Incubator cabinets stand on one another on a low stand, and two of these pins at each of four levels locate what is set down on them, so 200 stacks a year need 1,600. Measured from the face it stands on, the pin reaches down through a 6.6 mm hole to an M6 thread, which starts 1.2 mm down in a 10 mm bar on a cabinet and 3 mm down in a 5.2 mm nut on the stand; upward it enters a 10.5 mm hole or slot in a 1.5 mm floor pan or a 13 mm thick top cover, with 27 mm of free height. Four people lower a cabinet on to the pins without seeing them, the 409 kg stack may stand at 10 degrees of tilt, putting 697 N sideways on one pin, and the uppermost pins are wiped with water and 70% ethanol.

One pin has to suit two seats and two thicknesses above. Its M6 end is 8 mm long: that uses the stand's nut to within 0.2 mm of its far face, and stays inside the cabinet's bar.

The body is 10 mm across, which leaves 0.25 mm all round in the 10.5 mm hole. Its parallel part is 21 mm long and so passes right through the 13 mm cover. Above it a 5 mm cone narrows to 5 mm, so the tip still finds a hole that is 2.75 mm off line. The whole stands 26 mm high, 1 mm under the limit.

The weakest section is the 4.6 mm relief behind the thread: 697 N / 16.6 mm² = 42 MPa in shear. A 3 mm cross hole takes a tommy bar for tightening.

All of it is round, so it is turned from bar. Stainless 303 cuts freely and stands the wiping without a coating that the cabinets would scrape off.

The part in build123d (millimetres):

```python
"""Stack pin."""

from build123d import *

TOMMY_Z = 17
CUT = Mode.SUBTRACT


def across(axis, at):
    """A sketch plane square to an axis: X gives (y, z), Y gives (x, z), Z gives (x, y)."""
    return {"X": Plane.YZ.offset(at), "Y": Plane.XZ.offset(-at), "Z": Plane.XY.offset(at)}[axis]


def prism(sketch, axis, span, mode=Mode.ADD):
    faces = [across(axis, span[0]) * f for f in sketch.faces()]
    extrude(faces, span[1] - span[0], dir=[int(axis == a) for a in "XYZ"], mode=mode)


def rounds(d, points, axis, span, mode=Mode.ADD):
    with BuildSketch(mode=Mode.PRIVATE) as s, Locations(*points):
        Circle(d / 2)
    prism(s.sketch, axis, span, mode)


def holes(d, points, axis, span=(-1000, 1000)):
    rounds(d, points, axis, span, CUT)


def turned(profile, at=(0, 0)):
    """A round body from (radius, z) points."""
    with BuildSketch(Plane.XZ.shift_origin((at[0], 0, 0)), mode=Mode.PRIVATE) as s:
        Polygon(*profile, align=None)
    revolve(Plane.XZ.shift_origin((at[0], 0, 0)) * s.sketch_local.face(), Axis((*at, 0), (0, 0, 1)))


def stud(d, pitch, length):
    """A threaded end below z = 0, with its chamfer and relief."""
    root, relief = round(d / 2 - 0.7 * pitch, 1), max(1, round(1.5 * pitch, 1))
    return [(0, -length), (root, -length), (d / 2, d / 2 - root - length), (d / 2, -relief), (root, -relief), (root, 0)]


STACK_PIN = [*stud(6, 1, 8), (5, 0), (5, 21), (2.5, 26), (0, 26)]

with BuildPart() as p:
    turned(STACK_PIN)
    holes(3, [(0, TOMMY_Z)], "Y")  # for a tommy bar

result = p.part
```
